Ten arc magnets must sit evenly round a motor's steel yoke, and a spacer between each pair sets their pitch while the adhesive cures; at ten a motor we need 4,000 a year. The yoke is 83 mm across and has, for each spacer, two holes 2.5 mm wide and 2 mm deep, 40 mm apart along the axis and centred on the magnets' length. The magnets are 54 mm long, 31 degrees wide at a pitch of 36 degrees, and reach 45 mm from the axis, where a tight glass band will be wound over them; their bond carries the torque, the rotor gets hot with the winding, and the spacer must not disturb the magnetic field.

A plastic leaves the field alone, and 4,000 a year pay for a small mould, so this is PPS-GF40, which also stands the heat. The gap between two magnets is a 5 degree wedge. The spacer fills it over the full 54 mm, about 3.5 mm wide at the yoke and 3.8 mm at the outside, which leaves 0.05 mm a side for adhesive. The wedge's own flanks, 2.5 degrees each, serve as draft when the mould parts at the wide face.

Its top lies 44.7 mm from the axis, 0.3 mm below the magnets. The band therefore presses on the magnets and not on the plastic. Two pegs of 2.4 mm fit the yoke's holes, and two are needed so that the spacer can't turn out of line. They go 1.65 mm deep, short of the floor, and have a small chamfer to find the holes.

CAD program (CadQuery, mm):

```python
"""Magnet spacer. x runs along the motor's axis, from the middle of the spacer's length.

z = 0 is the yoke's surface and z points to the axis, so the pegs stand up and the wide outer face lies below.
"""

import math
import cadquery as cq

LAMINATIONS = 108
LAMINATION_T = 0.5
STACK = LAMINATIONS * LAMINATION_T
POLES = 10
MAGNET_ARC = 31
MAGNET_GLUE = 0.05
SPACER_H = 3.2
SPACER_PEG_D = 2.4
SPACER_PEG_LENGTH = 1.7
SPACER_PEG_PITCH = 40
YOKE_D = 83

flank = math.tan(math.radians(180 / POLES - MAGNET_ARC / 2))
side = [((YOKE_D / 2 + height) * flank - MAGNET_GLUE, -height) for height in (MAGNET_GLUE, SPACER_H)]
pegs = (
    cq.Workplane("XY", origin=(0, 0, -MAGNET_GLUE))
    .rarray(SPACER_PEG_PITCH, 1, 2, 1)
    .circle(SPACER_PEG_D / 2)
    .extrude(SPACER_PEG_LENGTH)
)
spacer = (
    cq.Workplane("YZ")
    .polyline([(-y, z) for y, z in side] + side[::-1])
    .close()
    .extrude(STACK / 2, both=True)
    .union(pegs)
    .faces(">Z")
    .edges()
    .chamfer(0.3)
)

result = spacer
```
